This is the pressure plate of a belt clamp, 40 a year. A grooved aluminium plate, 90 × 37 mm, holds the teeth of both ends of a 20 mm wide belt. On the belt's back lies a spring-steel strip 0.8 mm thick, and your part goes on top of that. It has to keep the belt's teeth down in their grooves while the belt pulls with up to 560 N.

Four M4 × 20 cap screws pass through your part, strip and belt level into threads in the grooved plate. They stand at the corners of a rectangle, 80 mm along the belt and 29 across, centred on the plate. Belt back and strip together take 2.3 mm above the grooved plate, which is 10 mm thick. Indoor air; the clamp is opened whenever the belt is reset.

The grooves take the pull, so this plate only has to stop the teeth from climbing out. It covers the full 90 × 37 mm of the grooved plate, so that every tooth in the clamp is backed.

Its screws stand 80 mm apart along the belt, and a thin strip would bow up between them. Steel is three times as stiff as aluminium at equal thickness, so I use 5 mm S235. With the belt and strip it adds up to 7.3 mm, and an M4 × 20 screw still passes right through the 10 mm plate.

It is laser-cut, drilled in a jig with four 4.5 mm clearance holes, and zinc-plated, since it is handled at each reset. The corners are rounded by 2 mm. It is alike on both faces and either way round, so it cannot be refitted wrongly.

The model, in build123d:

```python
"""Clamp back. Its underside, z = 0, lies on the strip; x runs along the belt, and the plate's middle is at x = 90."""

import math
from collections import namedtuple
from build123d import *

UP = (0, 0, 1)
SIDES = (-1, 1)
CLEAR = {3: 3.4, 4: 4.5, 5: 5.5, 6: 6.6, 8: 9, 10: 11, 12: 13.5}  # ISO 273, medium
Belt = namedtuple("Belt", "pitch back pitch_line depth tip_r")  # depth and tip radius are the pulley's
HTD = Belt(5, 1.5, 0.57, 2.2, 0.5)
Run = namedtuple("Run", "belt teeth wide plane off slide axle thread clamp clamp_wide clamp_in bolts lug_bolts m")
LIGHT = Run(HTD, teeth=32, wide=20, plane=102, off=25, slide=10, axle=12, thread=(10, 1), clamp=(45, 135), clamp_wide=37, clamp_in=5, bolts=14.5, lug_bolts=14.5, m=4)


def middle(span):
    return (span[0] + span[1]) / 2


def width(span):
    return span[1] - span[0]


def both(half):
    return (-half, half)


def facing(spot, way, across=None):
    """The place at spot whose z points that way."""
    return Plane(spot, x_dir=across, z_dir=way).location


def slab(x, y, z, r=0, mode=Mode.ADD, on=Plane.XY, taper=0):
    """A block between limits, its upright edges rounded by r."""
    with BuildSketch(on.offset(z[0])) as outline:
        with Locations((middle(x), middle(y))):
            RectangleRounded(abs(width(x)), abs(width(y)), r) if r else Rectangle(abs(width(x)), abs(width(y)))
    extrude(outline.sketch, abs(width(z)), dir=on.z_dir * math.copysign(1, width(z)), taper=taper, mode=mode)


def rounds(spots, way, d, length, mode=Mode.ADD):
    """A cylinder from each spot."""
    with Locations(*[facing(spot, way) for spot in spots]):
        Cylinder(d / 2, length, align=(Align.CENTER, Align.CENTER, Align.MIN), mode=mode)


def holes(spots, way, d, depth):
    rounds(spots, way, d, depth, Mode.SUBTRACT)


def level(spots, z):
    return [(x, y, z) for x, y in spots]


CLAMP_BACK_T = 5


def clamp_screws(run):
    return [(x, s * run.bolts) for x in (run.clamp[0] + run.clamp_in, run.clamp[1] - run.clamp_in) for s in SIDES]


run = LIGHT

with BuildPart() as back:
    slab(run.clamp, both(run.clamp_wide / 2), (0, CLAMP_BACK_T), 2)
    holes(level(clamp_screws(run), 0), UP, CLEAR[run.m], CLAMP_BACK_T)

result = back.part
```
